This is the upper half of the housing at the end of a drone's arm: it carries the motor and, with a lid below, grips the arm. Six a drone, 12,000 a year.

Datum: rotor axis at the height of the arm's centreline; x outward, z up.

- Arm: 30 mm tube, 1.5 wall, ending at x = -46. A 4 mm hole at x = -62 on top must fix its angle.
- Lid: meets at z = 0 with a 0.8 mm gap, which a 1 mm gasket seals along the rim and round each screw inside the drum. M3 screws from below at (±21, ±21); M3 screws from above into the lid at x = -72 and -81, y = ±20.5.
- Stator: bore 26, from z = 14 to 32; its coils reach down to z = 11.6.
- Bearings 10 x 22 x 6, from z = 7.5 and 26, with a 1.2 mm spring washer under the upper one.
- The rotor's rim, 71 mm across, turns above z = 12.
- Three motor wires pass a 12 mm grommet at y = 24.
- A 50 x 32 mm controller lies below, with a tongue that reaches y = -31.5 and parts that rise to z = 3.5; a 24 mm lamp closes the lid's outer end.

Loads: 116 N thrust, 3 N m. Heat, spray, dust.

Heat, bearing fits and 12,000 a year point to a die casting in A380, milled only where size matters and painted against spray.

The body is a drum of 70 mm with 2.5 mm walls, which covers the controller. Its roof ends at z = 10, 2 mm under the turning rim. From it rises a tower of 26 mm that carries the stator and both bearings, so one part sets the air gap. The casting leaves a few tenths of a millimetre on the tower and seats for the cutter. The lower seat is 21.99 mm, tight, because that bearing takes the thrust; the upper one is 22.01 mm, so its bearing can slide on the spring washer.

Inboard, a half saddle grips the tube over 42 mm. A cast peg enters the tube's hole and reaches 1 mm past its wall. It stops the pod from turning or pulling off even if the clamp loosens.

The four lid screws run in tapped bosses inside the drum.

CAD program (build123d, mm):

```python
"""Motor pod."""

import math
from build123d import *

CUT = Mode.SUBTRACT
DRAFT = 1.0
CLEAR = {2.9: 3.2, 3: 3.4, 4: 4.5}
ARM_D, ARM_WALL = 30, 1.5
TUBE_SHORT = 46
POD_D = 70
POD_WALL = 2.5
POD_TOP = 10
POD_TAIL = 88
POD_SCREWS = [(x, y) for x in (-21, 21) for y in (-21, 21)]
CLAMP_SCREWS = [(x, y) for x in (-81, -72) for y in (-20.5, 20.5)]
CLAMP_EAR = 5.5
POD_GAP = 0.8
SADDLE_D = ARM_D - 0.06
PEG_X, PEG_D = -62, 4  # a peg in the saddle enters the tube: it sets the lean, and holds against turning and pulling off
PHASE_Y = 24
PHASE_HOLE = 12
POD_NOSE = 44
TOWER_D = 26
TOWER_TOP = 32
STATOR_Z = 14
BEARING_D = 22
BEARING_WIDTH = 6
TOWER_BORE = 19.5
LOW_BEARING_Z, TOP_BEARING_Z = POD_TOP - POD_WALL, TOWER_TOP - BEARING_WIDTH
LOW_SEAT, TOP_SEAT = BEARING_D - 0.01, BEARING_D + 0.01  # M7 for the bearing that takes the thrust, H7 for the one that floats
WAVE_WASHER = (17.8, 21.6, 0.3, 1.2)  # bore, outside, sheet and working height; it preloads both bearings


def slope(degrees):
    return math.tan(math.radians(degrees))


def level(z, way=1):
    return Plane((0, 0, z), x_dir=(1, 0, 0), z_dir=(0, 0, way))


def pad(outline, plane, height, draft=0, radius=0, both=False, mode=Mode.ADD):
    """Feature: a polygon, extruded from a plane."""
    anticlockwise = sum(a[0] * b[1] - a[1] * b[0] for a, b in zip(outline, outline[1:] + outline[:1])) > 0
    with BuildSketch(plane) as sketch:
        Polygon(*(outline if anticlockwise else outline[::-1]), align=None)
        if radius:
            fillet(sketch.vertices(), radius)
    return extrude(sketch.sketch, abs(height), dir=plane.z_dir * math.copysign(1, height), taper=draft, both=both, mode=mode)


def between(x0, x1, y0, y1):
    return [(x0, y0), (x1, y0), (x1, y1), (x0, y1)]


def pegs(places, way, d, length, draft=0, mode=Mode.ADD):
    """Feature: round bosses or holes that run from each place along way, and narrow by the draft."""
    with Locations(*[Plane(at, z_dir=way).location for at in places]):
        if draft:
            return Cone(d / 2, d / 2 - length * slope(draft), length, align=(Align.CENTER, Align.CENTER, Align.MIN), mode=mode)
        return Cylinder(d / 2, length, align=(Align.CENTER, Align.CENTER, Align.MIN), mode=mode)


def turned(profile, axis=Axis.Z, toward=(1, 0, 0), arc=360, mode=Mode.ADD):
    """Feature: a profile of (radius, station) pairs, revolved about the axis from the side toward."""
    plane = Plane(axis.position, x_dir=toward, z_dir=Vector(toward).cross(axis.direction))
    with BuildSketch(plane) as sketch:
        Polygon(*profile, align=None)
    return revolve(sketch.sketch, axis, arc, mode=mode)


def pod_half(depth, nose):
    """Feature: one half of the pod on z = 0: the drum for the controller, the lamp's nose and the ribbed saddle for the tube."""
    pegs([(0, 0, 0)], (0, 0, 1), POD_D, depth, 2)
    pad([(25, -20), (POD_NOSE, -16), (POD_NOSE, 16), (25, 20)], Plane.XY, nose, 3)
    pad([(-22, -26), (-22, 26), (-52, 18.5), (-52, -18.5)], Plane.XY, depth - 0.5, 3)
    ribs = [p for x in range(-66, -44, 5) for p in ((17.5, x), (19, x + 0.5), (19, x + 2), (17.5, x + 2.5))]
    turned([(0, -POD_TAIL), (15.5, -POD_TAIL), (18.5, 0.4 - POD_TAIL), (18.5, 2 - POD_TAIL), (17.5, 2.5 - POD_TAIL), *ribs, (17.5, -40), (9, -38), (0, -38)], Axis.X, (0, 1, 0), 180)
    pad(between(2.8 - POD_TAIL, -67.5, -24.5, 24.5), Plane.XY, CLAMP_EAR, 2, 2)
    pegs([(0, 0, 0)], (0, 0, 1), POD_D - 2 * POD_WALL, depth - POD_WALL, 3, CUT)
    pad([(-20, -23), (-20, 23), (-44, 13), (-44, -13)], Plane.XY, depth - POD_WALL - 0.5, 3, mode=CUT)
    pad([(25, -17), (POD_NOSE - POD_WALL, -14), (POD_NOSE - POD_WALL, 14), (25, 17)], Plane.XY, nose - POD_WALL, 3, mode=CUT)
    turned([(0, -POD_TAIL), (15.5, -POD_TAIL), (SADDLE_D / 2, 0.5 - POD_TAIL), (SADDLE_D / 2, -TUBE_SHORT), (13, 0.2 - TUBE_SHORT), (13, -42.5), (0, -41)], Axis.X, (0, 1, 0), mode=CUT)


machined = True

stock = 0 if machined else 0.5
with BuildPart() as pod:
    pod_half(POD_TOP, 6)
    pegs([(x, y, 0) for x, y in POD_SCREWS], (0, 0, 1), 7, POD_TOP - 1, -2)
    pegs([(0, 0, POD_TOP - 1)], (0, 0, 1), TOWER_D + 4.4, STATOR_Z - POD_TOP + 1 + stock, 2)
    pegs([(0, 0, TOWER_TOP)], (0, 0, -1), TOWER_D + stock, TOWER_TOP - STATOR_Z, -2 * stock)
    middle = (LOW_BEARING_Z + TOWER_TOP) / 2
    for way, seat, d in ((1, TOP_BEARING_Z - WAVE_WASHER[3], TOP_SEAT), (-1, LOW_BEARING_Z + BEARING_WIDTH, LOW_SEAT)):
        pegs([(0, 0, middle)], (0, 0, way), TOWER_BORE, 14, -DRAFT, CUT)
        pegs([(0, 0, seat + way * stock)], (0, 0, way), d - 2 * stock, BEARING_WIDTH + 2, -3 * stock, CUT)
    pegs([(0, PHASE_Y, POD_TOP)], (0, 0, -1), PHASE_HOLE + 0.1, POD_WALL, 2, CUT)
    r, tip = PEG_D / 2, ARM_D / 2 - ARM_WALL - 1
    turned([(0, tip), (r - 0.6, tip), (r - 0.07, tip + 0.8), (r, ARM_D / 2 + 1), (0, ARM_D / 2 + 1)], Axis((PEG_X, 0, 0), (0, 0, 1)))
    pegs([(x, y, CLAMP_EAR) for x, y in CLAMP_SCREWS], (0, 0, -1), CLEAR[3] + 0.2, CLAMP_EAR, DRAFT, CUT)
    if machined:
        pegs([(x, y, 0) for x, y in POD_SCREWS], (0, 0, 1), 3, POD_TOP, mode=CUT)
    split(bisect_by=level(POD_GAP / 2), keep=Keep.TOP)

result = pod.part
```
